On a microphone stand's telescoping boom, this fitting joins the tubes and houses the lock: it is pushed for good on the 16 mm outer tube (16.1 over its coat) and guides the 10 mm inner tube that slides out of it. Measured from the clamp's axis, the outer tube ends 12 mm ahead; on that axis an 8 mm round shoe with a 1.2 mm side key passes through the tube's wall, its back 10.5 mm from the boom's centre, followed by a 1.5 mm steel disc and an M6 knob screw. The screw runs in a square nut, 10 × 10 × 5 mm, that must stay in the fitting and pulls outward with up to 1,250 N; 50,000 are needed a year.

The nut's pull sizes this part. Its pocket sits in a boss 19 mm wide, with 4.4 mm walls outside and beside it. Taking the outer wall as a beam over the 10.2 mm slot, less the screw's hole and keyway, 1,250 N gives about 53 MPa. Glass-filled nylon, good for about 110, carries that.

The nut slides in from the rear, and a hot punch then pushes both sides of the slot in behind it. The hole for the shoe is 8.2 mm with a keyway, so the shoe can't turn.

Six inner ribs grip the outer tube near both ends of a 34 mm socket, 0.2 mm tight on the coat. Ribs keep the wall even and make the press fit gentler than a full bore would. They also form the shoulder for the tube's end. Ahead of it the guide is 10.5 mm, narrowest close to the shoe.

The collar is moulded, with a core from each end of the bore and a side core for the shoe's hole. The rear core has to be stripped hot over the ribs' rear seats, which stand 0.22 mm inside the relief ahead of them. That stretches the wall by about 2%, near the limit for glass-filled nylon, so the first mouldings must be checked there for torn ribs.

CAD program (CadQuery, mm):

```python
"""Boom collar."""

from math import radians, tan
import cadquery as cq

DRAFT = 0.7
PRESS = 0.08  # interference on the bare diameter
SEAT = 5.5  # the length of a moulded seat that has no draft
PLAY = 0.5  # round a powder-coated tube that slides
BOOM_D, INNER_BOOM_D = 16, 10
BOOM_COLLAR = dict(d=26.5, bore=19, behind=22, ahead=24, outer=BOOM_D, inner=INNER_BOOM_D)
BAND_W, BAND_RISE, COLLAR_LIP, TUBE_PAST = 24, 0.6, 3, 12
NUT_BACK = 1
NUT_LUG = 1.2
RIB_RELIEF = 0.22
COLLAR_BOSS_W, COLLAR_NUT_WALL = 19, 4.4  # the nut pulls on this nylon wall
SHOE_HOLE = 8.2
SHOE_KEY = 1.2
SHOE_TRAVEL = 1.3
PRESSURE_T = 1.5
M6_NUT = (6, 10, 5)  # DIN 557 square nut: thread, width, height


def slope(angle):
    return tan(radians(angle))


def turned(points):
    """Revolves an outline of (radius, height) points about Z."""
    return cq.Workplane("XZ").polyline(points).close().revolve(360, (0, 0, 0), (0, 1, 0))


def nut_slot(depth, lean, behind=0):
    """A square M6 nut that stands on YZ goes in from -Z; the slot may run on behind it."""
    _, width, height = M6_NUT
    length = width / 2 + depth
    spread = 2 * length * slope(lean)
    return (
        cq.Workplane("XY", origin=((height - behind) / 2, 0, width / 2 + 0.1 - length))
        .rect(height + behind + 0.05 + spread, width + 0.2 + spread)
        .extrude(length, taper=lean)
    )


def shoe_passage(tube_d):
    """A collar's hole for shoe and screw, with the shoe's keyway."""
    key = SHOE_HOLE / 2 + SHOE_KEY
    plane = cq.Workplane("YZ", origin=(tube_d / 2, 0, 0))
    keyway = plane.center(0, -key / 2).rect(SHOE_KEY + 0.7, key).extrude(50)
    return plane.circle(SHOE_HOLE / 2).extrude(50).union(keyway)


def collar_guide(inner, ahead):
    """The bore for the inner tube is narrowest on the ribs, close to the shoe."""
    r = (inner + PLAY) / 2
    return turned([(0, TUBE_PAST), (r, TUBE_PAST), (r + slope(DRAFT) * (ahead - TUBE_PAST), ahead), (0, ahead)])


def shoe_back(outer):
    return outer / 2 + SHOE_TRAVEL + SHOE_KEY


def nut_at(outer):
    return shoe_back(outer) + PRESSURE_T + NUT_BACK


def collar_moulding(d, bore, behind, ahead, outer, inner):
    r, lean, lip, seat = d / 2, slope(DRAFT), ahead - COLLAR_LIP, (outer - PRESS) / 2
    band, edge = r + BAND_RISE, BAND_W / 2

    # grips the outer tube at both ends of the socket (0.2 tight on its coat), is its shoulder and backs the inner tube
    rib = turned([(seat + 0.5, -behind), (r, -behind), (r, lip), (inner / 2, lip), (inner / 2, TUBE_PAST), (seat, TUBE_PAST), (seat, TUBE_PAST - SEAT),
                  (seat + RIB_RELIEF, SEAT + 3 - behind), (seat, SEAT + 1 - behind), (seat, 1.5 - behind)])
    foot = 1 - lean * (behind + lip)
    rib = rib.intersect(
        cq.Workplane("YZ").polyline([(-foot, -behind), (foot, -behind), (1, lip), (-1, lip)]).close().extrude(r)
    )

    room = turned([(0, -behind), (bore / 2 + lean * behind, -behind), (bore / 2 - lean * lip, lip), (0, lip)])
    for i in range(6):
        room = room.cut(rib.rotate((0, 0, 0), (0, 0, 1), 30 + 60 * i))

    body = turned([(0, -behind), (r - lean * (behind - edge), -behind), (r, -edge - 0.6), (band - lean * edge, -edge), (band, 0),
                   (band - lean * edge, edge), (r, edge + 0.6), (r - lean * (ahead - edge), ahead), (0, ahead)])
    body = body.edges("<Z or >Z").fillet(1)

    length = nut_at(outer) + M6_NUT[2] + COLLAR_NUT_WALL
    boss = (
        cq.Workplane("XY", origin=(length / 2, 0, 0))
        .placeSketch(cq.Sketch().rect(length, COLLAR_BOSS_W).vertices().fillet(2))
        .extrude(COLLAR_BOSS_W / 2, both=True, taper=1)
    )
    return (
        body.union(boss)
        .cut(room)
        .cut(collar_guide(inner, ahead))
        .cut(shoe_passage(inner))
        .cut(nut_slot(behind + 1, DRAFT).translate((nut_at(outer), 0, 0)))
    )


def collar(**sizes):
    """With the nut in, a hot punch pushes both sides of its slot in under it."""
    nut, (_, width, height) = nut_at(sizes["outer"]), M6_NUT
    plane = cq.Workplane("XY", origin=(nut + height / 2, 0, -COLLAR_BOSS_W / 2))
    punched = (
        plane.rect(height - 2, COLLAR_BOSS_W + 1).extrude(COLLAR_NUT_WALL - 0.1)
        .cut(plane.rect(height, COLLAR_BOSS_W - 2 * NUT_LUG - 0.2).extrude(COLLAR_NUT_WALL - 0.1))
    )
    lugs = (
        plane.rect(height - 2, width + 1).extrude(COLLAR_NUT_WALL - 0.1)
        .cut(plane.rect(height, width + 0.5 - 2 * NUT_LUG).extrude(COLLAR_NUT_WALL - 0.1))
    )
    return collar_moulding(**sizes).cut(punched).union(lugs)


result = collar(**BOOM_COLLAR)
```
